Please design the central structure of a folding quadcopter. Datum: floor under mid-body; x right, y forward, z up, mm.

- Front arms: pivots (±21, 20), 5.5 journals from z 24.8 down to 22.6; open 27.5° forward, fold aft by 117°.
- Rear arms: pivots (±22, -48), 5.5 journals from z 13 up to 14.6; open 29.5° aft, fold forward by 120.5°. Two motor leads rise through each hollow journal. Root bumps, 6.2 from the pivot at z 5.8 to 6.8, let you hold the arm at either end of travel.
- Top shell: screw bosses (±18, 28.1), (±17.7, 12), (0, -52.5), feet z 24.7; 2.0 sockets (±17.5, 42), mouths z 31.6.
- Belly cover: screws (±18.7, -56), (±18.5, -40.1), seats z 5.7, and (±10.4, 36), seats z 16; 1.9 dowels (±16.2, -35.1).
- Flight board: underside z 26.3, holes (±10, -25), (±10, 19); push switch on top at (0, 2.5).
- Battery: 26 wide, top z 16.1, enters from the tail. A key on its top, x 6 to 7.2, rises 1.2 more; its end cap, 30.2 wide, fills the tail behind y -59.3.
- Camera head: 4.1 trunnions out to x ±11.6, axis at y 51, z 13.4, kept down by the frame. It tilts 90° down, where its 10 wide fin comes up through the deck and stops at y 55.4.
- Nose grille: 28.4 wide, z 23.6 to 29.9.

A hand pushes 10 N at a rotor, 76 from its pivot, against the open stop or down. 200,000 yearly.

The two arm levels settle the form: a 1 mm deck at z 22.5 lies under the front roots and over the battery, and lower shoulders beside it cover the rear roots. It is moulded in ABS, parted along its stepped seam.

Journal bores are 5.6 mm, for 0.1 mm of play. The rear ones are rings 8.7 mm across, each tied to two screw bosses that brace it.

A 10 N push makes 760 N mm. A lug 7.6 mm from the front pivot would take 100 N alone, so the side wall's end is thickened to 2.4 mm and stops the beam farther out.

The rear arms' springs are tabs hanging 5.5 mm from the pivot. A bump at 6.2 mm bends them by 0.7 mm, and they widen toward the root to even out the stress.

Posts carry the board, with a fifth behind its switch. Two lengthwise ribs guide the battery's top, unbroken from the mouth so that nothing catches.

CAD program (CadQuery, mm):

```python
"""Frame."""

import math
import cadquery as cq

WALL = 1.0
DRAFT, RIB_DRAFT = 1.0, 0.6
GAP, LEAD_IN = 0.1, 0.3
PILOT_D, CLEAR_D, COUNTERBORE_D = 1.1, 1.6, 3.0
BOSS_D = 3.2
SEAT_D = 4.9
SEAT_H = 2.2
BODY_SCREW = 6
DOWEL_D, DOWEL_H, DOWEL_POST, DOWEL_SOCKET = 1.9, 2.4, 2.5, 3.9
BELLY_DOWEL, SHELL_DOWEL, SHELL_DOWEL_Z = (16.2, -35.1), (17.5, 42), 31.5
FRONT_PIVOT, FRONT_Z, FRONT_SWEEP, FRONT_FOLD = (21, 20), 32, 27.5, 117
REAR_PIVOT, REAR_Z, REAR_SWEEP, REAR_FOLD = (22, -48), 13, 29.5, 120.5
JOURNAL_SEAT = 5.6
BOSS_ALONG, LUG_ALONG = 5.2, (6.95, 8.3)  # where the screw bosses and the stop lug meet the arm's neck
FRONT_LUG_L, REAR_LUG_L = 13, 3  # the front lug runs back to the boss of a belly screw; the rear one is on the belly cover, not here
STOP_T, STOP_L = 2.4, 7  # the thick end of the frame's side wall, which stops a front arm's beam
RING_D, RING_RIB, LEAD_NOTCH = 8.7, 1.6, 2.6
FRONT_TAB_T, REAR_TAB_T, TAB_OFF, TAB_TIP, TAB_FLARE, TAB_TAPER, TAB_CORNER = 1.6, 1.45, 5.5, 1.8, 22, 3.5, 0.4
BUMP_H = 1
ARM_L = 76
ARM_W = 10.5
ROOT_H = 7.2
NECK_L, NECK_ANGLE, NECK_BLEND = 10, 30, 7
BEAM_Y = NECK_L * math.sin(math.radians(NECK_ANGLE))
BEND_X = NECK_L * math.cos(math.radians(NECK_ANGLE))
ARM_SEAM = -4.6
DECK = FRONT_Z - ROOT_H - GAP - SEAT_H
BELLY = REAR_Z - ROOT_H - GAP - SEAT_H
DECK_TOP, FLOOR = DECK + WALL, BELLY + WALL
SEAM, WING_RIM, NOSE_RIM = REAR_Z + 0.4, FRONT_Z + 0.4, 30
NOSE, TAIL, SHELL_TAIL, WING_CORNER = 63.5, -62.5, -59, 2.5  # the battery's end cap forms the tail
SIDE = [(15.3, -58.5), (17.1, 5.4), (26.2, 11.6), (26.2, 19.5), (25.1, 33), (21.7, 55.2), (16.8, 60.2)]
SHOULDER = [(15.3, -61.4), (25.7, -56.3), (27.7, -41.4), (16.3, -31.5)]
SHOULDER_IN, SHOULDER_OUT, SHOULDER_LEAN = (15.5, 18.3), (27.7, 15.9), 18
TAB_ROOT_Z = SHOULDER_IN[1] - WALL
RIM_LINE = [(-80, DECK_TOP), (0.5, DECK_TOP), (4.5, WING_RIM), (36, WING_RIM), (54, NOSE_RIM), (80, NOSE_RIM)]
SEAM_LINE = [(-80, SEAM), (-4.5, SEAM), (4.5, DECK), (80, DECK)]
FRONT_NOTCH, REAR_NOTCH_X = (20, 34.4), 20.6
DECK_WINDOWS = [(10.2, -48, -29.5), (10.2, -21, -1), (10.5, 4, 14), (8, 23.5, 40)]  # half width, from, to
GUIDE_X = (11.2, 12.3)
GUIDE_END = -18
LEAD_SLOT = ((12.5, 14.4), (-41.5, -37))
TAIL_SCREW, BAY_SCREW, BAY_TOWER_TOP = (0, -52.5), (10.4, 36), 16
GRILLE_W = 28.4
CAMERA_AT = (0, 51, 13.4)
TRUNNION_D = 4.1
FORK_X = 9.8
FORK_T = 1.4
FIN_W = 10
FIN_Y = (3.2, 4.4)
PACK_W = 26
PACK_H = 11.5
PACK_Z = FLOOR + GAP
PACK_TOP = PACK_Z + PACK_H
BAY_HALF, BAY_TOP = PACK_W / 2 + 2 * GAP, PACK_TOP + 2 * GAP
CAP_W = 29.4
GRIP_D = 0.9
KEY_X = (6, 7.2)
KEY_H = 1.2
BOARD_Z = 26.3
BOARD_HOLES = [(x, y) for y in (-25, 19) for x in (-10, 10)]
SWITCH_AT = (0, 2.5)


def sin(degrees):
    return math.sin(math.radians(degrees))


def cos(degrees):
    return math.cos(math.radians(degrees))


def tan(degrees):
    return math.tan(math.radians(degrees))


def both_sides(points):
    return [(side * x, y) for x, y in points for side in (-1, 1)]


def group(shapes):
    """Several solids on one stack, to be joined or cut together."""
    return cq.Workplane().newObject(shapes)


def shrunk(outline, by):
    return outline.offset2D(-by, "intersection")[0] if abs(by) > 1e-6 else outline


def drafted(outline, z0, z1, angle=DRAFT):
    """The outline at z0, narrowing by the angle toward z1."""
    face = cq.Face.makeFromWires(outline)
    rise = face.normalAt() * abs(z1 - z0)
    solid = cq.Solid.extrudeLinear(face, rise, angle)
    if (rise.z > 0) != (z1 > z0):
        solid = solid.mirror("XY")
    return solid.translate(cq.Vector(0, 0, z0))


def post(at, d, z0, z1, angle=RIB_DRAFT):
    """A round post or cored hole, d across at z0 and narrowing toward z1."""
    foot, way, length = cq.Vector(*at, z0), cq.Vector(0, 0, 1 if z1 > z0 else -1), abs(z1 - z0)
    if angle:
        return cq.Solid.makeCone(d / 2, d / 2 - length * tan(angle), length, foot, way)
    return cq.Solid.makeCylinder(d / 2, length, foot, way)


def lead_in(at, d, mouth, way, size=LEAD_IN):
    """The chamfer of a bore that runs from its mouth along way in z."""
    return post(at, d + 2 * size, mouth, mouth + way * (size + GAP), 45)


def dowel(at, z, d=DOWEL_D, height=DOWEL_H):
    """A pin with a chamfered tip, standing on z."""
    return cq.Workplane(origin=(*at, z)).circle(d / 2).extrude(height).faces(">Z").chamfer(LEAD_IN)


def dowel_hole(at, mouth, d=DOWEL_D, height=DOWEL_H):
    return [post(at, d + GAP, mouth, mouth + height + GAP, 0), lead_in(at, d + GAP, mouth, 1)]


def web(a, b, width, z0, z1):
    """A rib with round ends from a to b, narrowing toward z1."""
    dx, dy = b[0] - a[0], b[1] - a[1]
    middle = (a[0] + dx / 2, a[1] + dy / 2)
    return drafted(slot(middle, math.hypot(dx, dy) + width, width, math.degrees(math.atan2(dy, dx))), z0, z1, RIB_DRAFT)


def rectangle(at, length, width, corner=0):
    outline = cq.Workplane(origin=(*at, 0)).rect(length, width).val()
    return outline.fillet2D(corner, outline.Vertices()) if corner else outline


def rib(xs, ys, z0, z1, angle=RIB_DRAFT, corner=0):
    """A rib or pocket between xs and ys at z0, narrowing toward z1."""
    middle = (sum(xs) / 2, sum(ys) / 2)
    return drafted(rectangle(middle, abs(xs[1] - xs[0]), abs(ys[1] - ys[0]), corner), z0, z1, angle)


def slot(at, length, width, angle=0):
    return cq.Workplane(origin=(*at, 0)).slot2D(length, width, angle).val()


def mirrored_outline(half):
    return [*half, *[(-x, y) for x, y in reversed(half)]]


def under_line(line, bottom=-20):
    """All that lies under a line of (y, z), from side to side."""
    points = [(line[0][0], bottom), (line[-1][0], bottom), *reversed(line)]
    return cq.Workplane("YZ", origin=(-60, 0, 0)).polyline(points).close().extrude(120)


def screw_seat(body, at, z):
    """A seat on a floor whose underside is at z, with the screw's head sunk in it."""
    return (
        body.union(post(at, SEAT_D, z + WALL / 2, z + SEAT_H))
        .cut(post(at, COUNTERBORE_D, z, z + SEAT_H - WALL))
        .cut(post(at, CLEAR_D, z, z + SEAT_H, 0))
    )


class Hinge:
    """The right-hand hinge of one pair of arms; way is 1 for the front pair and -1 for the rear."""

    def __init__(self, pivot, top, sweep, fold, way, lug, tab_t):
        self.pivot, self.top, self.sweep, self.way, self.lug, self.tab_t = pivot, top, sweep, way, lug, tab_t
        self.floor = top - ROOT_H - GAP - SEAT_H
        self.seat = self.floor + SEAT_H
        boss_r = BOSS_D / 2 + (top + ARM_SEAM - self.seat) * tan(RIB_DRAFT)
        off = ARM_W / 2 + boss_r + 0.01
        necks = [(sweep + NECK_ANGLE, off), (sweep + NECK_ANGLE - fold, -off)]
        self.screws = [(pivot[0] + BOSS_ALONG * cos(a) - o * sin(a), pivot[1] + way * (BOSS_ALONG * sin(a) + o * cos(a))) for a, o in necks]
        self.tab_knee, self.tab_end = top - ROOT_H + BUMP_H + 0.5, top - ROOT_H - 0.2
        self.lead_angle = 180 + way * 45

    def tab(self, z):
        """The x of the tab's middle, its thickness and its width at that height."""
        rise = z - self.tab_knee
        draft = rise * tan(RIB_DRAFT)
        thick = self.tab_t + draft + max(draft, rise * tan(TAB_TAPER))
        return self.pivot[0] - TAB_OFF + draft - thick / 2, thick, TAB_TIP + 2 * max(draft, rise * tan(TAB_FLARE))


FRONT = Hinge(FRONT_PIVOT, FRONT_Z, FRONT_SWEEP, FRONT_FOLD, 1, lug=FRONT_LUG_L, tab_t=FRONT_TAB_T)
REAR = Hinge(REAR_PIVOT, REAR_Z, REAR_SWEEP, REAR_FOLD, -1, lug=REAR_LUG_L, tab_t=REAR_TAB_T)


def hanging_boss(at, foot, top, hole):
    boss = post(at, BOSS_D + 2 * (top - foot) * tan(RIB_DRAFT), top, foot)
    return boss.cut(post(at, PILOT_D + GAP / 2, foot, foot + hole))


def upper_seats(hinge, top):
    """What hangs from the skin at both hinges: journal ring with its lead notch, detent tab, and two screw bosses that end the arm's swing and brace the ring."""
    foot, (x, y) = hinge.top + GAP / 2, hinge.pivot
    sections = []
    for z in (hinge.tab_end, hinge.tab_knee, top):
        middle, thick, wide = hinge.tab(z)
        sections.append(rectangle((middle, y), thick, wide, TAB_CORNER).translate(cq.Vector(0, 0, z)))
    tab = cq.Solid.makeLoft(sections, True)
    notch = (  # its mouth is flared, and gathers the leads as the arm's journal enters
        cq.Workplane("YZ")
        .polyline(mirrored_outline([(LEAD_NOTCH / 2 + 0.5, foot), (LEAD_NOTCH / 2, foot + 0.7), (LEAD_NOTCH / 2 - GAP, top)]))
        .close()
        .extrude(RING_D / 2 + GAP)
        .rotate((0, 0, 0), (0, 0, 1), hinge.lead_angle)
        .translate((x, y, 0))
    )
    webs = [web((x + RING_RIB, y + math.copysign(JOURNAL_SEAT / 2, at[1] - y)), at, RING_RIB + 2 * GAP, top, foot + 2 * GAP) for at in hinge.screws]
    return (
        cq.Workplane(obj=post(hinge.pivot, RING_D, top, foot))
        .union(group(webs))
        .cut(group([post(hinge.pivot, JOURNAL_SEAT, foot, top), lead_in(hinge.pivot, JOURNAL_SEAT, foot, 1)]))
        .cut(notch)
        .union(tab)
        .union(group([hanging_boss(at, hinge.seat, top, BODY_SCREW) for at in hinge.screws]))
        .mirror("YZ", union=True)
    )


def front_stops():
    """The side wall's end, thickened and carried up to the open beam, and a tie from there to the lug."""
    top = FRONT_Z + ARM_SEAM
    place = cq.Location(cq.Vector(*FRONT_PIVOT, 0), cq.Vector(0, 0, 1), FRONT_SWEEP)
    neck = cq.Location(cq.Vector(*FRONT_PIVOT, 0), cq.Vector(0, 0, 1), FRONT_SWEEP + NECK_ANGLE)
    (x0, y0), (x1, y1) = SIDE[4:6]

    def outer(y, inset):
        return x0 + (x1 - x0) * (y - y0) / (y1 - y0) - inset, y

    points = [outer(y0 - 2, 0.2), outer(y0 + STOP_L + 4, 0.2), outer(y0 + STOP_L + 4, 0.7), outer(y0 + STOP_L, 0.2 + STOP_T), outer(y0 - 2, 0.2 + STOP_T)]
    wall_end = cq.Face.makeFromWires(cq.Workplane().polyline(points).close().val())
    plan = wall_end.cut(cq.Face.makeFromWires(arm_plan().moved(place))).Faces()[0].outerWire()
    lug_end = (neck * cq.Location(cq.Vector(sum(LUG_ALONG) / 2, ARM_W / 2 + 1.6, 0))).toTuple()[0]
    return (
        cq.Workplane(obj=drafted(plan, DECK + WALL / 2, top, RIB_DRAFT))
        .union(web(lug_end[:2], outer(y0 + 1.6, 1.5), 1.4, DECK + WALL / 2, top - 2 * GAP))
        .mirror("YZ", union=True)
    )


def lower_seats(body, hinge):
    """Journal bores, screw seats and the lugs that stop the open arms, in the floor under both hinges."""
    face = ARM_W / 2 - 0.03
    lug = rib(LUG_ALONG, (hinge.way * face, hinge.way * (face + hinge.lug)), hinge.floor + WALL / 2, hinge.top + ARM_SEAM)
    lug = lug.moved(cq.Location(cq.Vector(*hinge.pivot, 0), cq.Vector(0, 0, 1), hinge.way * (hinge.sweep + NECK_ANGLE)))
    body = body.union(group([lug, lug.mirror("YZ")]))
    for at in both_sides([hinge.pivot]):
        body = body.union(post(at, JOURNAL_SEAT + 2 * WALL, hinge.floor + WALL / 2, hinge.seat))
        body = body.cut(group([post(at, JOURNAL_SEAT, hinge.floor, hinge.seat, 0), lead_in(at, JOURNAL_SEAT, hinge.seat, -1)]))
    for at in both_sides(hinge.screws):
        body = screw_seat(body, at, hinge.floor)
    return body


def body_plan():
    half = [(SIDE[0][0] - 1.1, SHELL_TAIL), (SIDE[0][0] - 0.1, SHELL_TAIL + 1.1), *SIDE[1:]]
    plan = (
        cq.Workplane()
        .polyline([*[(-x, y) for x, y in reversed(half)], *half])
        .threePointArc((0, NOSE), (-half[-1][0], half[-1][1]))
        .close()
        .val()
    )
    return plan.fillet2D(WING_CORNER, [corner for corner in plan.Vertices() if abs(corner.Y - SIDE[2][1]) < GAP])


def body_sides(z0, z1, inset=0):
    """The drafted sides that frame and top shell share."""
    return drafted(shrunk(body_plan(), inset + (z0 - DECK) * tan(DRAFT)), z0, z1)


def under_shoulders(inset=0):
    (x0, z0), (x1, z1) = SHOULDER_IN, SHOULDER_OUT
    half = [(x1 + 5, 0), (x1 + 5, z1 - 5 * (z0 - z1) / (x1 - x0) - inset), (x0 - 4, z0 + 4 * (z0 - z1) / (x1 - x0) - inset)]
    return cq.Workplane("XZ").polyline(mirrored_outline(half)).close().extrude(80)


def cap_recess(z0, z1, grown=0):
    """The room in the tail for the battery's end cap."""
    half = CAP_W / 2 + GRIP_D / 2 + 3 * GAP + grown
    return rib((-half, half), (TAIL - 5, SHELL_TAIL + GAP + grown), z0, z1)


def shoulders(inset=0):
    (_, rear_y), (_, front_y) = SHOULDER[0], SHOULDER[-1]
    half = [(SHOULDER[0][0] - 1.2, rear_y - 0.6), *SHOULDER[1:3], (SHOULDER[3][0] - 4, front_y + 3.5)]
    plan = shrunk(cq.Workplane().polyline(mirrored_outline(half)).close().val(), inset / cos(SHOULDER_LEAN))
    plan = plan.fillet2D(2.2, [corner for corner in plan.Vertices() if abs(corner.X) > REAR_NOTCH_X])
    return (
        cq.Workplane(obj=drafted(plan, SEAM, SHOULDER_IN[1] + 1, SHOULDER_LEAN))
        .intersect(under_shoulders(inset))
        .cut(cap_recess(DECK, SEAM - 1, inset))
    )


def nose_band(outer, inner, half, z0, z1):
    """A strip that follows the nose, between two insets."""
    x, y = SIDE[-1]
    radius = (x * x + (NOSE - y) ** 2) / (2 * (NOSE - y))
    return (
        cq.Workplane(obj=post((0, NOSE - radius), 2 * (radius - outer), z0, z1, 0))
        .cut(post((0, NOSE - radius), 2 * (radius - inner), z0, z1, 0))
        .intersect(rib((-half, half), (NOSE - 15, NOSE + 1), z0, z1, 0))
    )


def battery_mouth():
    """The frame's part of the bay's mouth, with a lead-in, and the notch that lets the pack's key pass."""
    points = [(TAIL - 20, SEAM), (SHELL_TAIL + 3, SEAM), (SHELL_TAIL + 3, BAY_TOP), (SHELL_TAIL + 0.4, BAY_TOP), (SHELL_TAIL - 0.4, BAY_TOP + 0.7), (TAIL - 20, BAY_TOP + 0.7)]
    return (
        cq.Workplane("YZ", origin=(-BAY_HALF, 0, 0))
        .polyline(points)
        .close()
        .extrude(2 * BAY_HALF)
        .union(rib((KEY_X[0] - 0.4, KEY_X[1] + 0.4), (TAIL - 20, SHELL_TAIL + 2), SEAM, BAY_TOP + KEY_H + GAP))
    )


def arm_plan():
    """Root drum, neck and beam; the beam ends on the rotor axis."""
    half = ARM_W / 2
    left, right = [[(-s * half * sin(NECK_ANGLE), s * half * cos(NECK_ANGLE)), (BEND_X - s * half * tan(NECK_ANGLE / 2), BEAM_Y + s * half), (ARM_L, BEAM_Y + s * half)] for s in (1, -1)]
    plan = (
        cq.Workplane()
        .polyline([*left, *reversed(right)])
        .threePointArc((-half * cos(NECK_ANGLE), -half * sin(NECK_ANGLE)), left[0])
        .close()
        .val()
    )
    return plan.fillet2D(NECK_BLEND, [corner for corner in plan.Vertices() if abs(corner.X - BEND_X) < half / 2])


camera_y = CAMERA_AT[1]
rear_seats = upper_seats(REAR, SHOULDER_IN[1] + 1).intersect(shoulders(WALL / 2).union(under_line(SEAM_LINE)))
room = shoulders(WALL / 2).union(body_sides(SEAM, DECK, WALL / 2)).val()
rear_seats = rear_seats.union(group([post(at, DOWEL_SOCKET + 2 * GAP, DECK, SEAM + GAP).intersect(room) for at in both_sides([BELLY_DOWEL])]))
middle, thick, wide = REAR.tab(TAB_ROOT_Z)  # a pad on the side wall makes the tab's root stiff
for side in (-1, 1):
    pad = rib((side * (middle - thick / 2 - 0.5), side * middle), (REAR_PIVOT[1] - wide / 2 - 0.6, REAR_PIVOT[1] + wide / 2 + 0.6), DECK, TAB_ROOT_Z)
    rear_seats = rear_seats.union(pad.intersect(body_sides(SEAM, DECK, WALL / 2)))

frame = (
    cq.Workplane(obj=body_sides(SEAM, WING_RIM + 1))
    .union(shoulders())
    .intersect(under_line(RIM_LINE))
    .cut(under_line(SEAM_LINE))
    .cut(body_sides(SEAM, DECK, WALL))
    .cut(shoulders(WALL))
    .cut(drafted(shrunk(body_plan(), 1.1 * WALL), WING_RIM + 1, DECK_TOP, RIB_DRAFT))
)
# Openings for the front arms, the grille and the battery
for side in (-1, 1):
    frame = frame.cut(rib((side * FRONT_NOTCH[0], side * 40), (0, FRONT_NOTCH[1]), WING_RIM + 1, DECK_TOP))
frame = (
    frame.cut(rib((-GRILLE_W / 2 - 2 * GAP, GRILLE_W / 2 + 2 * GAP), (NOSE - 8, NOSE + 5), NOSE_RIM + 1, DECK_TOP))
    .cut(battery_mouth())
    .cut(group([rib((-half, half), ys, DECK, DECK_TOP, 0, 2) for half, *ys in DECK_WINDOWS]))
    .cut(rib((-FIN_W / 2 - 0.5, FIN_W / 2 + 0.5), (camera_y - 7.5, camera_y + FIN_Y[1]), DECK, DECK_TOP, 0))
)
# Hinges and screws
frame = frame.union(rear_seats).union(front_stops())
frame = frame.cut(group([hole for at in both_sides([BELLY_DOWEL]) for hole in dowel_hole(at, SEAM + GAP)]))
for at in both_sides([SHELL_DOWEL]):
    frame = frame.union(post(at, DOWEL_POST + 2 * GAP, DECK_TOP, SHELL_DOWEL_Z)).union(dowel(at, SHELL_DOWEL_Z))
frame = lower_seats(frame, FRONT)
frame = screw_seat(frame, TAIL_SCREW, DECK)
frame = frame.union(group([hanging_boss(at, BAY_TOWER_TOP, DECK, BODY_SCREW) for at in both_sides([BAY_SCREW])]))
frame = frame.union(group([post(at, BOSS_D + 0.2, DECK_TOP, BOARD_Z) for at in (*BOARD_HOLES, (SWITCH_AT[0], SWITCH_AT[1] - 1))]))  # the fifth post backs the switch
frame = frame.cut(group([post(at, PILOT_D, DECK, BOARD_Z, 0) for at in BOARD_HOLES]))
# Battery guides, ways of the rear motors' leads, camera fingers, and lugs for top shell and grille
for side in (-1, 1):
    frame = (
        frame.union(rib([side * x for x in GUIDE_X], (SHELL_TAIL + 0.5, GUIDE_END), DECK, BAY_TOP))
        .cut(rib([side * x for x in LEAD_SLOT[0]], LEAD_SLOT[1], DECK, DECK_TOP, 0, 0.8))
        .union(rib((side * (FORK_X + GAP), side * (FORK_X + FORK_T - GAP)), (camera_y - 2, camera_y + 2), DECK, CAMERA_AT[2] + TRUNNION_D / 2 + 1.5 * GAP))
    )
    for y in (-54, -12):
        inner = SIDE[1][0] - WALL - 1.5 * GAP - (SIDE[1][1] - y + 3) * (SIDE[1][0] - SIDE[0][0] + 0.1) / (SIDE[1][1] - SHELL_TAIL - 1.1)
        frame = frame.union(rib((side * (inner - WALL), side * inner), (y - 3, y + 3), DECK_TOP, DECK_TOP + 1.5))
frame = frame.union(nose_band(1.5, 2.5, 7, DECK_TOP, DECK_TOP + 1.2))

result = frame
```
